A sprung wheel arm in a floor robot needs a housing over it that also completes its pivot. Datum: robot's centre on the floor; x outward, y rearward, z up.

- Stands on a plate at z 22. Screws, 2.9 mm, from below at (97, −75.8), (127.7, 36.2), (139.5, −12); the first two holes have 4.9 mm locating seats, 1 mm deep, the second slotted.
- Pivot axis y −57, z 37. Upper bearing halves: 27.6 mm bore at x 95, 28.1 mm at x 118.
- Wheel: 68 mm, x 98 to 119, centre y 3, z 34.
- Arm: its top at (124, −14.3) reaches z 58.2 when up. It drops 25°; its upright lever, 6 mm wide, passes z 60 at x 119.5 to 123.5 and bears a peg at z 69.5 that reaches x 130. A vane 2 mm thick stands ahead of the lever, at x 119.5 to 121.5 and y −70.5 to −57. The hood goes on over all three from above.
- Spring end: (127.5, 26.6), z 69.5, pulling up to 10 N forward.
- A light barrier astride the vane, at (120.5, −63.6), and passing cables need holding on top. The barrier's lug lies 4 mm above the roof, its 2.2 mm screw at (111.5, −63.6). The side sensors' cables pass outside the lever, near x 135 at z 73.
- Ceiling z 80.
- Wheel load up to 36 N.
- 50,000 a year.

The hood is half a bearing, two end stops and a spring anchor, so it has to be stiff and accurately placed: PA6-GF30, moulded, with 1.7 mm walls. Spigots on the first two screw bosses locate it, because the bearing halves must line up with those below.

The roof lies at z 60. Only over the wheel does a hump rise to an inner height of 69.5 mm, 1.5 mm above the tyre. A pad under the roof stops the arm at z 58.2. At the other end of the swing the lever meets the end of its slot, so the stops need no extra pieces.

The spring's post is 3.6 mm square with round corners, backed by a rib 3 mm high. Above the rib, 10 N × 4.8 mm/6.3 mm³ is 8 MPa. A notch in its back keeps the hook down; a slide forms it. On top, two fences 6.5 mm high on the hump guide the cables from the rear off the spring, and a small boss takes the light barrier's screw. The third fence, beside the lever, stands on the lower roof and is 16 mm high: the side sensors' cables pass at z 73 and the spring reaches up to z 73.3, while a fence of 6.5 mm would end at z 68.2, under both. So it ends at z 77.7 like the others, 2.3 mm under the ceiling. On the left hood, this one's mirror image, the wall sensor's cable would run into the front end of this fence at z 70; the cables' designer is asked to lead it round that end, 2 mm further out.

The part in build123d (millimetres):

```python
"""Right hood."""

import math
from functools import cache
from build123d import *

CUT = Mode.SUBTRACT
DRAFT = 0.6  # degrees, on moulded walls deeper than SHALLOW unless they name their own
SHUT_OFF = 3.2  # degrees, on the edges of openings where the mould's halves slide shut on each other
SHALLOW = 3
CORNER_R, THIN_CORNER_R = 1, 0.8  # inside corners of mouldings, about half their wall
LEAD_IN = 0.3


def polar(radius, angle, centre=(0, 0)):
    return centre[0] + radius * math.cos(math.radians(angle)), centre[1] + radius * math.sin(math.radians(angle))


BIG = dict(d=2.9, head=5.5, high=2.4, pilot=2.3, clear=3.2, coarse=3.6, boss=6, spigot=4.8)
SMALL = dict(d=2.2, head=4.2, high=1.8, pilot=1.75, clear=2.5, coarse=2.8, boss=5, spigot=3.8)
SPIGOT_L = 1
FLOOR_TOP = 22
BARRIER_EAR_Z = 4
WHEEL_D = 68
WHEEL_Y = 3
ARM_X = 119.5
ARM_SPLIT = 10.5
ARM_WALL = 1.7
PIVOT_Y, PIVOT_Z, ARM_SWING = -57, 37, 25
SLEEVE_R = 14
WHEEL_STAGES = [(0.5, 12, 32), (0.6, 14, 36), (0.8, 12, 32), (0.8, 12, 36)]  # module, pinion, wheel: 55 to 1
SHIFT = 0.3  # of every pinion; its wheel is shifted back as far
ARM_BENDS = (20, 10)  # degrees at which the train's first two steps rise
LEVER, LEVER_W = 32.5, 6
WHEEL_SPRING = dict(x=127.5, outer=7.5, wire=0.8, coils=42, fitted=80, free=48)
SPRING_PEG, HOOK_NOTCH = 3.6, (0.8, 1.2)  # lever's peg and hood's post, and depth and width of the notch in which each hook lies
SPRING_POST = (WHEEL_SPRING["x"], PIVOT_Y + SPRING_PEG + WHEEL_SPRING["fitted"])
HOOD = [(93.8, -73.5), (137.1, -73.5), (137.1, 33.7), (125.2, 33.7), (125.2, 41.2), (93.8, 41.2)]
HOOD_WALL, HOOD_ROOF, HOOD_HUMP = 1.7, 60, 69.5
CABLE_CHANNEL, CHANNEL_H = (96.5, 110.5, -14, 20), 6.5  # two fences on each hood keep the leads from the rear off the springs and gears
SPRING_FENCE = (132.2, 133.6, -58, -28)  # and a third, from the roof to the same height, keeps those of the side sensors off the lever
HOOD_SCREWS = [(97, -75.8), (127.7, 36.2), (139.5, -12)]  # the first two locate the hood, the first of them beside the arm's bearing
SADDLES = [(93.9, 96.1), (116.8, 119.2)]
SADDLE_W, PIVOT_PLAY = 33, 0.12
VANE = dict(inner=29.8, outer=35.4, reach=13.5, foot=28, thick=2)  # leaves the drop barrier when the wheel hangs 13 mm down
DROP_BARRIER, DROP_EAR = (ARM_X + VANE["thick"] / 2, -63.6), -9


def centre_distance(module, pinion, wheel):
    return module * (pinion + wheel) / 2


def direction(start, end):
    return math.degrees(math.atan2(end[1] - start[1], end[0] - start[0]))


def wheel_train():
    """The five shafts in a wheel arm, from the motor to the axle."""
    steps = [centre_distance(*stage) for stage in WHEEL_STAGES]
    first = polar(steps[0], ARM_BENDS[0])
    second = polar(steps[1], ARM_BENDS[1], first)
    axle = (WHEEL_Y - PIVOT_Y, WHEEL_D / 2 - PIVOT_Z)
    span = math.dist(second, axle)
    rise = math.degrees(math.acos((steps[2] ** 2 + span**2 - steps[3] ** 2) / (2 * steps[2] * span)))
    return [(0, 0), first, second, polar(steps[2], direction(second, axle) + rise, second), axle]


WHEEL_SHAFTS = wheel_train()
ARM_RADII = [SLEEVE_R, *(module * (wheel / 2 + 1 - SHIFT) + 0.9 + ARM_WALL for module, _, wheel in WHEEL_STAGES)]


def rect(x0, x1, y0, y1, radius=0, inset=0):
    with BuildSketch(mode=Mode.PRIVATE) as outline:
        with Locations(((x0 + x1) / 2, (y0 + y1) / 2)):
            Rectangle(abs(x1 - x0) - 2 * inset, abs(y1 - y0) - 2 * inset)
        if radius > max(inset, 0):
            fillet(outline.vertices(), radius - inset)
    return outline.sketch


def pad(place, wide, high, radius=0):
    return rect(place[0] - wide / 2, place[0] + wide / 2, place[1] - high / 2, place[1] + high / 2, radius)


def shape(corners, radius=0, inset=0, side=1):
    """A polygon with round corners, drawn in by inset; side -1 gives its mirror image."""
    corners = [(side * x, y) for x, y in corners]
    if sum(a[0] * b[1] - b[0] * a[1] for a, b in zip(corners, corners[1:] + corners[:1])) < 0:
        corners.reverse()
    with BuildSketch(mode=Mode.PRIVATE) as outline:
        Polygon(*corners, align=None)
        if inset:
            offset(amount=-inset, kind=Kind.INTERSECTION)
        if radius:
            fillet(outline.vertices(), radius)
    return outline.sketch


def discs(places, d):
    with BuildSketch(mode=Mode.PRIVATE) as outline:
        with Locations(*places):
            Circle(d / 2)
    return outline.sketch


def disc(d, place=(0, 0)):
    return discs([place], d)


def tapered(outline, z0, z1, angle=DRAFT):
    """An outline extruded from z0 to z1, narrowing on its way by the draft."""
    solids = []
    for face in (face for each in (outline if isinstance(outline, list) else [outline]) for face in each.faces()):
        solid = Solid.extrude(face.moved(Pos(0, 0, z0)), (0, 0, z1 - z0))
        if angle and abs(z1 - z0) > SHALLOW + 0.01:
            walls = [wall for wall in solid.faces() if abs(wall.normal_at().Z) < 0.5]
            solid = solid.draft(walls, Plane((0, 0, z0), z_dir=(0, 0, z1 - z0)), angle)
        solids.append(solid)
    return solids


def drafted(outline, z0, z1, mode=Mode.ADD, angle=DRAFT):
    add(tapered(outline, z0, z1, angle), mode=mode)


def rounded(solids, z, radius):
    """Solids with their edges at height z rounded; taken away, they leave a floor with round corners."""
    return [solid.fillet(radius, solid.edges().filter_by_position(Axis.Z, z - 0.01, z + 0.01).filter_by(Plane.XY)) for solid in solids]


def cored(outline, mouth, floor, radius=CORNER_R):
    add(rounded(tapered(outline, mouth, floor), floor, radius), mode=CUT)


def straight(outline, z0, z1, mode=Mode.ADD):
    add(tapered(outline, z0, z1, 0), mode=mode)


def along_x(outline, x0, x1):
    """An outline in (y, z), extruded along x."""
    return [Plane.YZ * solid for solid in tapered(outline, x0, x1, 0)]


def revolved(profile, place=(0, 0)):
    """A profile of (radius, z) turned about an upright axis."""
    return Pos(*place) * Solid.revolve(Plane.XZ * shape(profile).face(), 360, Axis.Z)


def bosses(places, screw, root, mouth, depth=None):
    """Screw bosses from root to mouth, cored from the mouth with a lead-in."""
    drafted(discs(places, screw["boss"]), root, mouth)
    pilots(places, screw, mouth, math.copysign(depth or abs(root - mouth), root - mouth))


def pilots(places, screw, mouth, depth):
    radius, way = screw["pilot"] / 2, math.copysign(1, depth)
    tip = radius - abs(depth) * math.tan(math.radians(DRAFT))
    profile = [(0, mouth), (radius + LEAD_IN, mouth), (radius, mouth + LEAD_IN * way), (tip, mouth + depth), (0, mouth + depth)]
    add([revolved(profile, place) for place in places], mode=CUT)


def spigots(places, screw, face, depth):
    """Spigots on the first two screw bosses locate what is screwed to the face; all pilot holes end depth from their tips."""
    rise = math.copysign(SPIGOT_L, depth)
    straight(discs(places[:2], screw["spigot"]), face, face - rise)
    pilots(places[:2], screw, face - rise, depth)
    if places[2:]:
        pilots(places[2:], screw, face, depth - rise)


def pivot_bore(x):
    """The bore that fits a wheel arm's drafted sleeve at x, in y and z."""
    return disc(2 * (SLEEVE_R - (ARM_X - x) * math.tan(math.radians(DRAFT))) + PIVOT_PLAY, (PIVOT_Y, PIVOT_Z))


def hood_arch(x0, x1):
    """The upper half of an arm's bearing, open downward for the lower half, which stands on the plate."""
    y0, y1, foot = PIVOT_Y - SLEEVE_R, PIVOT_Y - SLEEVE_R + SADDLE_W - 1.4, FLOOR_TOP - 1
    lean = (PIVOT_Z - foot) * math.tan(math.radians(SHUT_OFF))
    arch = pivot_bore(SADDLES[0][1]) + shape([(y0 - lean, foot), (y1 + lean, foot), (y1, PIVOT_Z), (y0, PIVOT_Z)])
    return along_x(arch, x0, x1)


def post_notch():
    """In the back of the hood's post."""
    (x, y), (deep, wide), z = SPRING_POST, HOOK_NOTCH, PIVOT_Z + LEVER
    crescent = rect(x - SPRING_PEG, x + SPRING_PEG, y + deep, y + SPRING_PEG) - pad((x, y - deep), SPRING_PEG, SPRING_PEG, 1)
    return tapered(crescent, z - wide / 2, z + wide / 2)[0]


@cache
def make_right_hood():
    top, (post_x, post_y) = HOOD_ROOF + HOOD_WALL, SPRING_POST
    hump = (HOOD[0][0] + 0.45, ARM_X + 2.5, WHEEL_Y - 27.2, WHEEL_Y + 27.2)
    swing = math.radians(ARM_SWING)
    lever_stop = PIVOT_Y + LEVER_W / 2 / math.cos(swing) + (top - PIVOT_Z) * math.tan(swing)
    with BuildPart() as hood:
        drafted(shape(HOOD, 2.5), FLOOR_TOP, top)
        drafted(rect(*hump, radius=3), top, HOOD_HUMP + HOOD_WALL)
        drafted(discs(HOOD_SCREWS, BIG["boss"] + 0.4), FLOOR_TOP, FLOOR_TOP + 10.5)
        cored(shape(HOOD, 1.4, inset=HOOD_WALL), FLOOR_TOP, HOOD_ROOF, THIN_CORNER_R)
        cored(rect(*hump, radius=3, inset=HOOD_WALL), HOOD_ROOF - 1, HOOD_HUMP, THIN_CORNER_R)
        drafted(pad((HOOD_SCREWS[0][0] + 1, HOOD[0][1] - 1.5), 2, 5), FLOOR_TOP + 10.5, HOOD_ROOF - 6)
        spigots(HOOD_SCREWS, BIG, FLOOR_TOP, 9.5)
        drafted([rect(x - 0.7, x + 0.7, *CABLE_CHANNEL[2:]) for x in CABLE_CHANNEL[:2]], HOOD_HUMP + HOOD_WALL, HOOD_HUMP + HOOD_WALL + CHANNEL_H)
        drafted(rect(*SPRING_FENCE), top, HOOD_HUMP + HOOD_WALL + CHANNEL_H)
        drafted(rect(*SADDLES[1], HOOD[0][1] + 1, -39), HOOD_ROOF, PIVOT_Z)
        add(hood_arch(HOOD[0][0] - 3, SADDLES[0][1]) + along_x(pivot_bore(SADDLES[1][1]), 110, ARM_X), mode=CUT)
        # the arm rests under this pad, and hangs on the end of the lever's slot
        straight(pad((ARM_X + 4.5, PIVOT_Y + WHEEL_SHAFTS[3][0]), 7, 2), HOOD_ROOF, PIVOT_Z + WHEEL_SHAFTS[3][1] + ARM_RADII[3])
        straight(rect(ARM_X - 0.3, ARM_X + ARM_SPLIT + 0.6, PIVOT_Y - LEVER_W / 2 - 0.4, lever_stop), HOOD_ROOF, top, CUT)
        anchor = post_y - SPRING_PEG / 2
        drafted(pad(SPRING_POST, SPRING_PEG, SPRING_PEG, 1), top, PIVOT_Z + LEVER + 4)
        add(post_notch(), mode=CUT)
        drafted(rect(post_x - 1, post_x + 1, anchor - 7, anchor + 8), top, top + 3)
        straight(rect(ARM_X - 0.3, ARM_X + VANE["thick"] + 0.4, PIVOT_Y - VANE["reach"] - 0.4, PIVOT_Y), HOOD_ROOF, top, CUT)
        bosses([(DROP_BARRIER[0] + DROP_EAR, DROP_BARRIER[1])], SMALL, top, top + BARRIER_EAR_Z, depth=BARRIER_EAR_Z + HOOD_WALL + 0.5)
    return hood.part


result = make_right_hood()
```
